Each drive wheel of a 20 kg indoor robot rides on a sprung arm. This part holds the arm's hinge pin under the chassis.

Datum: the underside of the 3 mm chassis plate, 29 mm above the floor.
- Plate holes: two of 4.5 mm, 18 mm apart along the pin. Screws can be driven only from above, after the part is in place.
- Pin: 8 mm, horizontal, axis 11.5 mm below the datum. It turns in bought flanged plain bushes, 8 x 10 mm, with flanges 1 mm thick.
- Between the pin's collar and its clip there are 42.4 mm for this part and two bush flanges.
- Keep 8 mm clear of the floor.
- At the tyre, 61 mm outboard of the part's middle and 69 mm behind the pin: 49 N upwards and 48 N along the travel, both ways.

Swing is under 5 degrees each way, all day, in floor dust. Quantity: 2,000 a year.

The wheel stands well outboard, so its forces try to twist the pin, and the two bushes should sit as far apart as the pin allows. That means 40 mm over the outside: 42.4 less two flanges and 0.4 of play.

A U of 3 mm mild steel, laser-cut and bent, gives two ears and a flat base. The ears' middles are 37 mm apart, so the travel force loads one ear with 48 x 61 / 37 + 24 = 103 N. Lying in the plane of an ear 17 mm wide, it causes only about 8 MPa.

The 10 mm bush holes are reamed in line after bending, since bending would throw separately finished holes out of line. The ears end 8.5 mm below the pin's axis, which leaves 9 mm to the floor.

Nobody can hold a nut between the ears, so two M4 clinch nuts sit in the base. They stand 2 mm high and clear the pin by 2.5. Zinc plating keeps rust off.

CAD program (CadQuery, mm):

```python
"""Pivot bracket, drawn upside down: z = 0 is the face that meets the chassis plate, and z points to the floor."""

import cadquery as cq

PLATE = 3
CHASSIS_Z = 29
PIVOT_Z = 17.5
PIVOT_D = 8
PIVOT_HOLES = 18
PIVOT_W = 40

NUT_HOLE = 5.4

eye, ear = CHASSIS_Z - PIVOT_Z, 8.5

inside = (
    cq.Workplane("XY", origin=(0, 0, PLATE))
    .box(PIVOT_W - 2 * PLATE, 2 * ear, eye + ear, centered=(True, True, False))
    .edges("|Y and <Z")
    .fillet(PLATE)
)

bracket = (
    cq.Workplane("XY")
    .box(PIVOT_W, 2 * ear, eye + ear, centered=(True, True, False))
    .edges("|Y and <Z")
    .fillet(2 * PLATE)
    .cut(inside)
    .edges("|X and >Z")
    .fillet(5)
    .copyWorkplane(cq.Workplane("YZ", origin=(0, 0, eye)))
    .circle((PIVOT_D + 2) / 2)
    .cutThruAll()
    .copyWorkplane(cq.Workplane("XY"))
    .pushPoints([(-PIVOT_HOLES / 2, 0), (PIVOT_HOLES / 2, 0)])
    .circle(NUT_HOLE / 2)
    .cutThruAll()
)

result = bracket
```
